Anyone must be able to stop a robotic mower by hitting this button anywhere on its top, with up to 150 N, in sun and rain. From the middle of the floor of its well, which is 78.8 × 48.8 mm and about 17 mm deep, a switch plunger 14.5 mm in diameter reaches up to 5 mm, travels 3 mm and opens its contacts after 1.2 mm. Two guide screws slide in sleeves at x ±30.5 mm, with shoulders that end 3 mm above the floor when released and 3 × 8 mm thread-forming ends, and a spring 9.4 mm across stands round each guide's axis on the floor; 10,000 a year.

The switch must trip wherever the hand lands, yet never carry the blow. So the button is a cap, 78 × 48 mm, whose skirt lands on the well's floor after 3 mm and takes the 150 N itself.

A hollow post in the middle ends 5.7 mm above the floor, 0.7 mm over the plunger. The contacts have opened after 1.9 mm, and the plunger still has 0.7 mm left when the skirt lands. 150 N on the middle of a plain 2.5 mm top bends it by 0.6 to 1.3 mm, depending on how firmly the skirt holds its edges; a post only 0.2 mm over the plunger then drives it to its end and puts about 100 N or more on the switch. So a rib 1.5 mm thick and 16 mm deep runs under the top from the post to each long wall. The ribs cut the bend to about 0.2 mm, which leaves the plunger 0.5 mm under the full blow.

The top stands 28 mm above the floor, about 11 mm proud of the panel, so a flat palm finds it. Its edge is chamfered by 3 mm.

Two posts inside take the guide screws and centre the springs. ASA keeps its signal red outdoors, and with mostly 2.5 mm walls and all posts and ribs pointing down, it moulds in a plain two-part tool.

CAD program (FreeCAD, mm):

```python
"""Stop button, drawn released. x and y run from the middle of the well; the well's floor is at z = 318."""

import math

import FreeCAD as App
import Part
from FreeCAD import Vector


THIN = 2.5
DRAFT = 1
STOP_SIZE, STOP_TOP, STOP_FLOOR, STOP_TRAVEL = (78, 48), 346, 318, 3
STOP_GUIDES, STOP_PLAY = [(30.5, 0), (-30.5, 0)], 0.7  # the switch stands in the middle, between them; its plunger has as much travel left when the skirt lands


def rect(w, l, z, r=0):
    """Wire of a rectangle around the middle, w and l to each side, with round corners."""
    if not r:
        return Part.makePolygon([Vector(x, y, z) for x, y in [(-w, -l), (w, -l), (w, l), (-w, l), (-w, -l)]])
    centres = [(w - r, l - r), (r - w, l - r), (r - w, r - l), (w - r, r - l)]
    arcs = [Part.makeCircle(r, Vector(x, y, z), Vector(0, 0, 1), 90 * i, 90 * i + 90)
            for i, (x, y) in enumerate(centres)]
    edges = []
    for arc, following in zip(arcs, arcs[1:] + arcs[:1]):
        start = arc.valueAt(arc.LastParameter)
        end = following.valueAt(following.FirstParameter)
        edges += [arc, Part.makeLine(start, end)]
    return Part.Wire(edges)


def prism(w, l, r, z0, z1, draft):
    """The rectangle at height z0, extruded to z1; it narrows on the way by the draft."""
    inset = abs(z1 - z0) * math.tan(math.radians(draft))
    tip = rect(w - inset, l - inset, z1, r - inset if r else 0)
    return Part.makeLoft([rect(w, l, z0, r), tip], True, True)


def pin(d, at, z0, z1, draft):
    """A cone that has the diameter d at z0 and narrows toward z1."""
    high = abs(z1 - z0)
    tip = d / 2 - high * math.tan(math.radians(draft))
    return Part.makeCone(d / 2, tip, high, Vector(*at, z0), Vector(0, 0, z1 - z0))


def pins(d, places, z0, z1, draft):
    return [pin(d, at, z0, z1, draft) for at in places]


def make_stop_button():
    """Its skirt lands on the well's floor before the switch reaches its end."""
    w, l, z0 = STOP_SIZE[0] / 2, STOP_SIZE[1] / 2, STOP_FLOOR + STOP_TRAVEL
    pad = STOP_FLOOR + SWITCH_HEAD_H + SWITCH_RAISE + STOP_PLAY
    button = prism(w, l, 6, z0, STOP_TOP, DRAFT)
    button = button.makeChamfer(3, [e for e in button.Edges if e.CenterOfMass.z > STOP_TOP - 0.01])
    button = button.cut(prism(w - THIN, l - THIN, 3.5, z0, STOP_TOP - THIN, 1.5))
    button = button.fuse(pin(11, (0, 0), STOP_TOP - THIN, pad, DRAFT))
    button = button.fuse(prism(0.75, l - 2, 0, STOP_TOP - THIN, STOP_TOP - THIN - 16, 0.6))  # ribs from the post to the long walls: a blow must not bend the top onto the switch
    button = button.cut(pin(7.4, (0, 0), pad, STOP_TOP - THIN, DRAFT))
    button = button.fuse(pins(7.2, STOP_GUIDES, STOP_TOP - THIN, z0, DRAFT))
    button = button.cut(pins(2.45, STOP_GUIDES, z0, STOP_TOP - THIN, 0.55))
    return button.removeSplitter()


SWITCH_HEAD_H = 2  # head height
SWITCH_RAISE = 3  # how far the button stands above the head

result = make_stop_button()
Part.show(result)
```
